- Names the type on a pneumatic clamp, so that a fitter can order the right replacement years later.
- Goes on a round, hard-anodised aluminium barrel, 35 mm across, on the side where the air fittings are.
- Heights from the clamp's mounting face: the square base ends at 23 mm, and the upper fitting's recess starts at 51.2 mm. The label must stay between them.
- Heads of two M4 mounting screws, 7 mm across and 4 mm high, stand on the base 21.2 mm from the barrel's axis, 45 degrees to either side of the front.
- Must be readable from the front without turning the clamp.
- Coolant mist, oil, wiping; -20 to 80 °C.
- 2,000 a year.

Paper would soak up coolant, so this is self-adhesive PET film, 0.1 mm thick, which bends easily round a 35 mm barrel. A steel-rule die cuts it.

It is 29 mm long and 16 mm high. Wrapped on the barrel it covers about 95 degrees, so from the front it looks about 26 mm wide. It goes on 5 mm above the base, from 28 to 44 mm, which is 1 mm above the screw heads and 7 mm short of the fitting's recess. Only 1 mm above the base, its lower corners would lie behind the heads with just 21.2 - 3.5 - 17.6 = 0.1 mm to spare. An M4 screw can shift 0.25 mm in its 4.5 mm hole, so a head could scrape a corner loose as it is tightened. The corners are rounded to 1 mm, since sharp ones are the first to lift when the barrel is wiped.

CAD program (CadQuery, mm):

```python
"""Label. As it lies on the barrel, about the barrel's axis, with the front at +X.

Heights are from the label's lower edge, which goes 28 mm above the clamp's mounting face.
"""

import math
import cadquery as cq

BARREL_D = 35
LABEL_W = 29
LABEL_H = 16
LABEL_T = 0.1
LABEL_R = 1

chord = (BARREL_D + LABEL_T) * math.sin(LABEL_W / BARREL_D)
outline = (
    cq.Workplane("XY")
    .box(BARREL_D, chord, LABEL_H, centered=(False, True, False))
    .edges("|X")
    .fillet(LABEL_R)
)
label = (
    cq.Workplane("XY")
    .circle(BARREL_D / 2 + LABEL_T)
    .circle(BARREL_D / 2)
    .extrude(LABEL_H)
    .intersect(outline)
)

result = label
```
